- Needed: 80 a year, four in each drum lifter.
- Job: holds one suction cup against a drum and leads vacuum to it.
- Inner end (datum): meets a crossbar of 30 mm square stainless tube, 2 mm wall. The two centre lines cross at the datum and differ by 24 degrees, turned toward the drum.
- Cup: its axis lies 78 mm out from the datum, square to the arm, on the drum's side. It screws into a boss with a 24 mm head and a 20.8 mm spigot, which needs a flat seat.
- Outer end: closed airtight.
- Force: 180 N along the cup's axis.
- Vacuum to -0.8 bar; wiped down daily.

What sizes this arm is the seat for the cup's boss, not the load. A 24 mm head needs a flat at least that wide. Square tube of 30 mm with 2.5 mm corners offers 25 mm, so the head sits fully on the flat. The 180 N at 78 mm make 14 N m, only about 7 MPa in a 2 mm wall.

It is stainless 304, the same section as the crossbar. The inner end is sawn at 12 degrees, half the turn, so the two mitred faces match and the vacuum passes through the full bore. The outer end is cut square for a flat cap.

The arm is 95 mm long. That leaves 5 mm between the boss's head and the end, enough to keep the two welds apart. A 21 mm hole for the spigot is drilled through the drum-side wall only; the opposite wall stays whole and airtight.

The model, in build123d:

```python
"""Cup arm."""

from math import cos, radians, sin
from build123d import *

TUBE = 30
WALL = 2
TUBE_R = 2.5
HALF = TUBE / 2
KNEE = 24
CUP_ARM_L = 95
CUP_AT = 78
CUP_BOSS = (24, 6, 21)
CUT = Mode.SUBTRACT


def rod(d, z0, z1, mode=Mode.ADD):
    with Locations((0, 0, (z0 + z1) / 2)):
        Cylinder(d / 2, abs(z1 - z0), mode=mode)


def facing(at, normal):
    return Plane(origin=at, z_dir=normal).location


def box_section(w=TUBE, h=TUBE, wall=WALL, r=TUBE_R):
    with BuildSketch() as section:
        RectangleRounded(w, h, r)
        RectangleRounded(w - 2 * wall, h - 2 * wall, r - wall, mode=CUT)
    return section.sketch


def sawn(section, length, start=0, end=0):
    """A length of tube along z, its ends bevelled about x."""
    extrude(Pos(0, 0, -TUBE) * section, length + 2 * TUBE)
    for z, bevel, keep in ((0, start, Keep.TOP), (length, end, Keep.BOTTOM)):
        split(bisect_by=Plane((0, 0, z), z_dir=(0, -sin(radians(bevel)), cos(radians(bevel)))), keep=keep)


with BuildPart() as arm:
    sawn(box_section(), CUP_ARM_L, KNEE / 2)
    with Locations(facing((0, HALF, CUP_AT), (0, 1, 0))):
        rod(CUP_BOSS[2], -WALL, 0, CUT)

result = arm.part
```
